Three shafts run one inside the other through a robot's forearm. Yours is the middle one. It takes the drive from a wheel at the elbow to a coupling near the wrist. 400 a year.

Datum: the front face of the wheel's hub, z toward the wrist.
- The hub has an internal involute spline from z = -33 to 0: module 0.5, 68 teeth, 25° flanks, 33 to 35 across.
- The coupling has the same spline. It starts at z = 626.75, floats by 0.75 either way, and offers 34 of depth. Both splines have a chamfer of 0.5 at the mouth, which clears the hollow that a ball mill leaves at a shoulder.
- Around the shaft turns a tube of 40.3 bore. Inside it turns a shaft of 20.

Peak torque is 103 N m, both ways, at up to 2,140 rpm. The shaft has to plug into the hub blind, from the front, when the wrist is fitted. It runs in grease.

Something has to turn inside this shaft and something else around it, so it is a tube. Drawn tube of 35 × 25 in 42CrMo4 needs no work over most of its length and leaves about 2.5 of air on either side.

Each end has a spline on the last 30, with a shoulder at z = 0 and another at 626. The shaft is 686 long. The teeth are hobbed over 22, and a relief of 32.4 lets the hob run out before the shoulder. That relief is the weakest section: 103 N m gives 24 MPa of shear there.

The shoulder rests against the wheel's hub, and the coupling takes up length at the other end.

Each end starts with a cone, from below the teeth's roots to their crests. At the coupling it is 2 long and starts at 32.4. For blind fitting that is too little at the hub: the shaft lies 2.65 low in the tube, and such a cone enters the hub's 34 mouth only within 0.8 of the axis. So the cone at the hub's end is 8 long and starts at 27, which enters the 33 bore from up to 3 off the axis. The shaft finds the hole first, and then the teeth. That leaves 1 of wall at the tip and 11 of full teeth, with 9 MPa on their flanks. Reliefs and cones are cut with a ball mill, as the tube is long and slender for the lathe.

The model, in CadQuery:

```python
"""J5 shaft. z runs from the elbow's axis toward the wrist; the brief's datum, the front face of the wheel's hub, is at z = 283."""

import math
import cadquery as cq


def polar(radius, angle):
    return radius * math.cos(math.radians(angle)), radius * math.sin(math.radians(angle))


FOREARM = 1285
B6910 = (50, 72, 12)
W35 = (35, 68)  # size and teeth, diameters of DIN 5480: 30 MPa at most on the flanks at peak torque
SPLINE_MODULE, SPLINE_FLANK, SPLINE_PLAY, RUN_OUT = 0.5, 25, 0.04, 8  # full-depth teeth with the hob's flank angle
J5_BEARING_X = 271
J5_SHAFT_X = (253, 939)
COUPLING_X = (-376, -306)  # from the wrist centre


def crest(size):
    return size - 0.2


def minor(size):
    return size - 2


def shift(size, teeth):
    return round((crest(size) / SPLINE_MODULE - teeth) / 2 - 1, 2)


def flanks(size, teeth):
    """The flanks of an involute spline, each as the start, middle and end of an arc, with a tooth on +x."""
    pitch, pressure = SPLINE_MODULE * teeth / 2, math.radians(SPLINE_FLANK)
    half = (math.pi / 2 + 2 * shift(size, teeth) * math.tan(pressure) - SPLINE_PLAY / SPLINE_MODULE) / teeth + math.tan(pressure) - pressure
    low, high = crest(size) / 2 - 2.25 * SPLINE_MODULE, size / 2
    side = []
    for r in (low, (low + high) / 2, high):
        roll = math.acos(pitch * math.cos(pressure) / r)
        side.append((r, math.degrees(half - math.tan(roll) + roll)))
    return [[polar(r, 360 * k / teeth + sign * angle) for r, angle in side[::-sign]] for k in range(teeth) for sign in (-1, 1)]


def hob(spline, start, end):
    """The gaps between the teeth, from start to end."""
    size, teeth = spline
    arcs = flanks(size, teeth)
    gaps = cq.Workplane("XY", origin=(0, 0, start)).circle(size / 2 + 3).moveTo(*arcs[0][0])
    for k, (a, b, c) in enumerate(arcs):
        if k:
            gaps = gaps.lineTo(*a)
        gaps = gaps.threePointArc(b, c)
    return gaps.close().extrude(end - start, combine=False)


J5_HUB_END = J5_BEARING_X + B6910[2]
COUPLING_END = FOREARM + COUPLING_X[0]
BORE = 25
BALL = 8  # a shaft too long for the lathe has its reliefs and lead-ins cut by a ball mill
SPLINE_LEAD = 2
HUB_LEAD, HUB_NOSE = 8, 27  # the long cone finds the hub while the shaft lies 2.65 low in its tube
SIZE = W35[0]
RELIEF = minor(SIZE) - 0.6

back, front = J5_SHAFT_X
tooth_r = crest(SIZE) / 2

# the stepped tube, with the cone on each sawn end
piece = (
    cq.Workplane("XZ")
    .polyline([
        (BORE / 2, back),
        (HUB_NOSE / 2, back),
        (tooth_r, back + HUB_LEAD),
        (tooth_r, J5_HUB_END),
        (SIZE / 2, J5_HUB_END),
        (SIZE / 2, COUPLING_END),
        (tooth_r, COUPLING_END),
        (tooth_r, front - SPLINE_LEAD),
        (RELIEF / 2, front),
        (BORE / 2, front),
    ])
    .close()
    .revolve(360, (0, 0, 0), (0, 1, 0))
)

# milled reliefs between the teeth and the shoulders
relief_length = RUN_OUT - BALL / 4
relief_middle = (RUN_OUT + BALL / 4) / 2  # from the shoulder
reliefs = (
    cq.Workplane("XZ")
    .pushPoints([((RELIEF + BALL) / 2, J5_HUB_END - relief_middle), ((RELIEF + BALL) / 2, COUPLING_END + relief_middle)])
    .slot2D(relief_length + BALL, BALL, 90)
    .revolve(360, (0, 0, 0), (0, 1, 0), combine=False)
)
piece = piece.cut(reliefs)

# the teeth at both ends
piece = piece.cut(hob(W35, back, J5_HUB_END - RUN_OUT))
piece = piece.cut(hob(W35, COUPLING_END + RUN_OUT, front))

result = piece
```
